An electric claw closes its fingers with a screw that pushes back on a bearing. This part carries that bearing at the rear of the claw's palm, against the robot's tool flange. Datum: the flange's face; forward positive, in mm.

- Flange: recess 25 H7, 6 deep, which must centre the claw. The face round it can take the thrust.
- Palm: bore 30, from 0 to 8.
- Bearing: 17 outside, 6 wide, from 2 to 8. It pushes backward with 1,100 N.
- Position sensor: a disc 14 across, its back at -1; it looks forward at the end of the screw.
- Contact plug: 22 across, from -6 to -1, behind the sensor.
- Motor wires come back 10.7 off the axis to the plug.

Room is only what these neighbours leave. 150 a year.

Bearing, sensor, plug, recess and palm all share one axis, so this is a stepped ring turned from 6061.

The thrust should go straight into the flange, not through the palm's fit. The ring is therefore 30.03 mm across in front, pressed into the palm, and steps down at the datum to a 24.96 mm spigot in the recess. The step rests on the flange's face.

The bearing sits in a 17.02 mm seat against a lip that leaves a 14.1 mm hole for the sensor. The lip has 71 mm², so 1,100 N presses it with 15 MPa. Behind it is 3 mm of metal, sheared at 1,100 / (π × 17 × 3) = 7 MPa.

From the rear, a 22.1 mm bore inside the spigot takes the plug and ends at -1 mm.

A slot 3.4 mm wide passes the motor's wires. It starts 9.3 mm from the axis, so it leaves the bearing's seat whole.

The part in FreeCAD (millimetres):

```python
"""Thrust plate. z points forward; the flange's face, the brief's datum, lies at z = 183."""

import FreeCAD as App
import Part
from FreeCAD import Vector

PRESS = 0.03  # interference of a press fit
SLIP = 0.04  # play of a pilot or bonded seat; it comes off the shaft


def turned(profile):
    """Revolves a half section of (diameter, z) about z."""
    points = [Vector(d / 2, 0, z) for d, z in profile]
    section = Part.Face(Part.makePolygon(points + points[:1]))
    return section.revolve(Vector(0, 0, 0), Vector(0, 0, 1), 360)


def oblong(x, y, r, centre, z, height):
    """A block that stands on z, its upright edges rounded."""
    block = Part.makeBox(x, y, height, Vector(centre[0] - x / 2, centre[1] - y / 2, z))
    return block.makeFillet(r, [e for e in block.Edges if e.BoundBox.ZLength > height / 2])


# angular contact ball bearing 706, 6 x 17 x 6, 30 degrees
BEARING_OUTSIDE = 17
BEARING_WIDTH = 6
FLANGE_FACE = 183
FLANGE_RECESS = 25
CONTACT_D = 22
THRUST_Z = 185
THRUST_D = 30
THRUST_END = THRUST_Z + BEARING_WIDTH
SENSOR_D = 14
SENSOR_Z = FLANGE_FACE - 1
THRUST_PLATE = [
    (CONTACT_D + 0.1, FLANGE_FACE - 3),
    (FLANGE_RECESS - 0.8, FLANGE_FACE - 3),
    (FLANGE_RECESS - SLIP, FLANGE_FACE - 2.6),
    (FLANGE_RECESS - SLIP, FLANGE_FACE),
    (THRUST_D + PRESS, FLANGE_FACE),
    (THRUST_D + PRESS, THRUST_END - 0.4),
    (THRUST_D - 0.8, THRUST_END),
    (BEARING_OUTSIDE + 0.6, THRUST_END),
    (BEARING_OUTSIDE + SLIP / 2, THRUST_END - 0.3),
    (BEARING_OUTSIDE + SLIP / 2, THRUST_Z),
    (SENSOR_D + 0.1, THRUST_Z),
    (SENSOR_D + 0.1, SENSOR_Z),
    (CONTACT_D + 0.1, SENSOR_Z),
]
THRUST_PLATE_CUT = oblong(3.4, 9, 1.6, (0, -13.8), SENSOR_Z - 0.5, THRUST_END - SENSOR_Z + 0.5)  # way of the motor's leads

result = turned(THRUST_PLATE).cut(THRUST_PLATE_CUT)
Part.show(result)
```
